A lift cylinder stands beside each mast rail of a pallet stacker, seated at its foot. Near the top it needs a rest that stops it bowing when the rod is out.
- Rail: flat outer face at y 280, from x 0 to 115 (x back from the rail's front, y out from the truck's centre, mm).
- Cylinder: 55 outside diameter, axis at x 60, y 313.
- A steel strap, 66 high, wraps the cylinder's front and outer side and holds it towards the rest. It leaves 4 mm of forward play, which must remain.
- A cross tie begins at x 115; stay clear of it.
- Side force: 0.4 kN, taken as 2% of the 20.7 kN thrust when the relief valve opens.
- 400 a year, used on both sides of the truck.

The rest only has to back the cylinder up on the side that the strap does not cover. A small plate, 7.94 mm thick and laser-cut from S355, is enough. It stands square to the rail and is welded to it along 38 mm, from x 72 to 110, which leaves 5 mm to the cross tie.

A 55.4 mm circle about the cylinder's axis cuts away its front corner. What remains is a cradle over about 85° of the barrel, on its rear and towards the rail. The front is open, so the cylinder drops in from there and keeps its play.

The side force acts 33 mm from the weld: 400 x 33 = 13.2 N·m. The root's modulus is 7.94 x 38² / 6 = 1,911 mm³, so the stress is 7 MPa. The plate is flat and has no handed features; turned over, it fits the other side.

The part in build123d (millimetres):

```python
"""Cylinder saddle. The barrel's top lies in it, under the strap."""

import math
from build123d import *

T8 = 7.94
OUTER_Y = 280
RAM_X, RAM_Y = 60, 313
BARREL_D = 55
THROUGH = 2100


def outline(points):
    """A sketch through corners (x, y), or (x, y, radius) where they are rounded."""
    spots, runs = [Vector(p[0], p[1]) for p in points], []
    for k, p in enumerate(spots):
        u, v = (spots[k - 1] - p).normalized(), (spots[(k + 1) % len(spots)] - p).normalized()
        r, half = points[k][2] if len(points[k]) > 2 else 0, math.radians(u.get_angle(v)) / 2
        runs.append([p + u * (r / math.tan(half)), p + (u + v).normalized() * (r / math.sin(half) - r), p + v * (r / math.tan(half))] if r else [p])
    edges = []
    for last, run in zip(runs[-1:] + runs, runs):
        if (run[0] - last[-1]).length > 1e-6:
            edges.append(Edge.make_line(last[-1], run[0]))
        if len(run) > 1:
            edges.append(Edge.make_three_point_arc(*run))
    face = Face(Wire(edges))
    return face if face.normal_at().Z > 0 else -face


def holes(d, points):
    """Through holes along Z."""
    with Locations(*points):
        Hole(d / 2, THROUGH)


with BuildPart() as saddle:
    extrude(outline([(RAM_X + 12, OUTER_Y), (RAM_X + 50, OUTER_Y), (RAM_X + 50, RAM_Y + 10, 4), (RAM_X + 12, RAM_Y + 10)]), T8)
    holes(BARREL_D + 0.4, [(RAM_X, RAM_Y)])

result = saddle.part
```
